The housing of a laboratory instrument is welded from thin sheet. On its left side the roof panel is bent down and meets the side wall edge to edge, in one flat plane. This seam is in full view and has to end up flush. Design a part that helps to achieve that.

- Both panels are 1.21 mm steel.
- The seam is level and straight. On the inside it is free from 50 to 318 mm behind the housing's front; a front panel and a rear flange close off its ends.
- The inside of the wall is flat for at least 20 mm above and below the seam.
- The seam is welded, and the housing is then powder coated.
- There is no load in service beyond handling.
- One per housing, 200 housings a year.

Two thin edges that only butt together are hard to keep level, and the weld can burn through. A flat strip behind the seam cures both: it laps the two panels, lines them up in one plane and backs the weld.

It is 24 mm wide, so each panel gets 12 mm of overlap. It runs from 65 to 310 mm behind the front, 245 mm in all. That covers most of the seam and, at the seam, stays about 15 mm clear of the front panel and 8 mm clear of the rear bend, so it cannot hold either panel off its place.

The material is the same 1.21 mm DC01 steel as the panels. It heats and welds like them and can be cut from their offcuts. The laser gives the finished shape; no holes or bends are needed. The strip is welded to the side wall first, then to the roof, and is coated with the housing.

CAD program (build123d, mm):

```python
"""Seam strip. It laps the seam between left wall and roof from inside, lines them up and backs the weld."""

from build123d import *

SKIN_T = 1.21
SEAM_STRIP_Y, SEAM_STRIP_W = (65, 310), 24


def block(x, y, z, mode=Mode.ADD):
    with Locations((sum(x) / 2, sum(y) / 2, sum(z) / 2)):
        Box(abs(x[1] - x[0]), abs(y[1] - y[0]), abs(z[1] - z[0]), mode=mode)


with BuildPart() as strip:
    block((0, SKIN_T), SEAM_STRIP_Y, (-SEAM_STRIP_W / 2, SEAM_STRIP_W / 2))

result = strip.part
```
